Between a finger lever and the rocker that drives a pipettor's pistons, this link passes on the push and also sets the end of the dose. It joins two steel pins of 3.96 mm, 47 mm apart, in forks with 4.4 mm gaps; the lower fork's root lies 7 mm from its pin, and the forks turn about 22° and 30° during a stroke. When the upper pin has risen 15.9 mm, the link's top must meet a flat plunger face 6.5 mm above that pin's axis, where each millimetre is worth 12.6 µL a channel; a hard squeeze compresses the link with 212 N, and 300 are needed a year.

The upper end is the stop, so it is a round head of 6.5 mm radius about its pin hole. However the link tilts, its top stays 6.5 mm above the pin. An error of 0.1 mm there would shift the dose by 1.3 µL, which is why the head is milled and not left as sawn or cut.

The rest is a bar 10 mm wide and 4 mm thick, with 0.2 mm of play on each side in the forks. Its lower end has a 5 mm radius and clears the fork's root by 2 mm.

Strength is no concern: 212 N on the 6 x 4 mm left beside the lower hole is 9 MPa. The pins bear with 212 / (4 x 4) = 13 MPa, and phosphor bronze runs on steel at that pressure without separate bushes. Both holes are reamed from one zero, so their spacing holds.

CAD program (OpenSCAD, mm):

```openscad
// Link.

$fn = 96;

LINK_L = 47;
LINK_T = 4;
LINK_R = 6.5;
LINK_W = 10;
FILLET_R = 6;
HOLE_D = 4;
eps = 0.01;

module profile() {
    // Round the inner corners where the bar meets the larger end
    offset(r = -FILLET_R) offset(delta = FILLET_R) {
        translate([-LINK_W / 2, 0]) square([LINK_W, LINK_L]);
        circle(d = LINK_W);
        translate([0, LINK_L]) circle(LINK_R);
    }
}

difference() {
    linear_extrude(LINK_T) profile();
    for (y = [0, LINK_L])
        translate([0, y, -eps]) cylinder(d = HOLE_D, h = LINK_T + 2 * eps);
}
```
